Two belt drives in the plate store use the same NEMA 23 motor face, and each needs a plate that holds the motor, shaft down, and lets its belt be tightened.

Datum: the motor's shaft, with x along the belt's pull. The motor has a 38.1 pilot, 1.6 high, and a flange with plain holes for M5 on a 47.14 square. Its body is 56.4 square. 

The plate rests on four M4 threads at x = ±38, y = ±14. It must shift 6 along x in all. One of the two places is a recess 101 long and 62 wide, with R6 corners.

The heavier belt pulls with 126 N at peak, plus its pretension. Indoor air, occasional spills. Eighty a year.

The motor's flange has plain holes, so the plate must carry the threads. In 5 mm of S235, an M5 thread has one diameter of engagement, and that sets the thickness.

The blank is laser-cut, 94 x 60 with R6 corners. With 6 of travel it takes up 100 of the recess's 101. The centre hole is 38.5 and locates the motor's pilot with 0.2 all round.

Four slots, 4.5 wide and 6 between centres, run along the belt's pull. They give 3 mm either way from the middle. Clamped by four M4 screws, the plate holds the 126 N by friction.

The M5 holes are drilled and tapped after cutting. Zinc plating protects the plate where a spill may stand.

CAD program (FreeCAD, mm):

```python
"""Motor plate."""

import FreeCAD as App
import Part
from FreeCAD import Vector

SIDES = (-1, 1)


def grid_of(long, wide, centre=(0, 0)):
    return [(centre[0] + i * long / 2, centre[1] + j * wide / 2) for i in SIDES for j in SIDES]


CLEARANCE = {2.5: 2.9, 3: 3.4, 4: 4.5, 5: 5.5, 6: 6.6, 8: 9}
NEMA23 = dict(side=56.4, length=56, holes=47.14, screw=5, flange=5, pilot=38.1, shaft=8, out=21, encoder=18)
TENSION = 6
MOTOR_PLATE_SIZE = (94, 60, 5)
MOTOR_PLATE_SCREWS = grid_of(76, 28)


def holes(points, d, depth):
    return [Part.makeCylinder(d / 2, depth, Vector(x, y, 0)) for x, y in points]


def slot(x, y, between, d, depth):
    """A slot along x, its end centres `between` apart"""
    a, r = between / 2, d / 2
    low_left, low_right = Vector(x - a, y - r, 0), Vector(x + a, y - r, 0)
    high_left, high_right = Vector(x - a, y + r, 0), Vector(x + a, y + r, 0)
    outline = Part.Wire([
        Part.LineSegment(low_left, low_right).toShape(),
        Part.Arc(low_right, Vector(x + a + r, y, 0), high_right).toShape(),
        Part.LineSegment(high_right, high_left).toShape(),
        Part.Arc(high_left, Vector(x - a - r, y, 0), low_left).toShape(),
    ])
    return Part.Face(outline).extrude(Vector(0, 0, depth))


def make_motor_plate():
    """Carries a NEMA 23 motor; its slots tighten the belt"""
    long, wide, thick = MOTOR_PLATE_SIZE
    plate = Part.makeBox(long, wide, thick, Vector(-long / 2, -wide / 2, 0))
    corners = [e for e in plate.Edges if e.BoundBox.ZLength > thick / 2]
    plate = plate.makeFillet(6, corners)

    cuts = [Part.makeCylinder(NEMA23["pilot"] / 2 + 0.2, thick)]
    cuts += [slot(x, y, TENSION, CLEARANCE[4], thick) for x, y in MOTOR_PLATE_SCREWS]
    cuts += holes(grid_of(NEMA23["holes"], NEMA23["holes"]), 5, thick)
    return plate.cut(cuts)


result = make_motor_plate()
Part.show(result)
```
